At a palletizing robot's elbow, the forearm hangs from a round hub plate, 230 mm across. This part forms the hub's wall below that plate. Heights count from the hub's lower end.

- The hub plate's underside is 128 mm up.
- The forearm, a rectangular tube 100 mm wide, is welded to the side. Its floor meets the wall from 3 to 8 mm up, where the hub is open, and pushes inward with 10 kN at rest and 13 kN in motion, at every pick.
- Three leads and a 10 mm air hose come down through the plate, hang in a loop that reaches 93 mm from the axis, and go on into the forearm in two groups. Each group needs a 25 mm rubber grip, at 45 and 80 mm.
- A removable disc closes the lower end.
- 120 a year.

What matters is the open lower end, where the forearm's floor presses on one side of the ring and tries to make it oval. The bending stress in a ring falls with the square of its wall, so a 10 mm wall would bear four times as much as the 20 mm chosen.

The hub is thick-walled S235 tube, sawn and faced to 128 mm. Tube is not stocked at 230 mm, so 244.5 x 32 mm is turned inside and out, to 230 mm outside to match the plate. The bore of 190 mm leaves 2 mm round the leads' loop. Sawn tube has no seam of ours in the loaded ring, and needs no rolling.

Two 25 mm holes at 45 and 80 mm take the rubber grips and open into the forearm. Four blind M4 threads in the lower face, on a 208 mm circle near the middle of the wall, hold the closing disc. They are tapped after welding.

CAD program (build123d, mm):

```python
"""Hub tube."""

import math
from build123d import *

PORT_D = 25
FOREARM_TOP = 1773
HUB_D = 230
HUB_H = 128
HUB_PLATE_T = 25
HUB_WALL = 20  # keeps the hub's open end round where the tube's floor bears on it
HUB_Z = FOREARM_TOP - HUB_PLATE_T - HUB_H
HUB_PORTS_Z = (1700, 1665)
SMALL_THREAD = 11
PITCH = {4: 0.7, 5: 0.8, 6: 1, 8: 1.25, 10: 1.5, 12: 1.75, 14: 2, 16: 2, 20: 2.5}
HANGING = (Align.CENTER, Align.CENTER, Align.MAX)
DOWN = Rot(180, 0, 0)
RIGHT = Rot(0, 90, 0)


def polar(radius, angle):
    return radius * math.cos(math.radians(angle)), radius * math.sin(math.radians(angle))


def circle_of(d, count, start=0):
    return [polar(d / 2, start + 360 * k / count) for k in range(count)]


def on(points, z, way=Rot()):
    return [Pos(x, y, z) * way for x, y in points]


def holes(places, d, depth):
    with Locations(*places):
        Cylinder(d / 2, depth, align=HANGING, mode=Mode.SUBTRACT)


def tapped(places, d, depth):
    """Blind threads, drilled three pitches deeper."""
    holes(places, d, depth)
    holes(places, round(d - PITCH[d] + 0.01, 1), depth + 3 * PITCH[d])


def annulus(d, bore):
    with BuildSketch() as section:
        Circle(d / 2)
        Circle(bore / 2, mode=Mode.SUBTRACT)
    return section.sketch


COVER_SCREWS = circle_of(HUB_D - HUB_WALL - 2, 4, 45)
HUB_PORTS = [Pos(HUB_D / 2, 0, z - HUB_Z) * RIGHT for z in HUB_PORTS_Z]

with BuildPart() as tube:
    extrude(annulus(HUB_D, HUB_D - 2 * HUB_WALL), HUB_H)
    holes(HUB_PORTS, PORT_D, 3 * HUB_WALL)
    tapped(on(COVER_SCREWS, 0, DOWN), 4, SMALL_THREAD)

result = tube.part
```
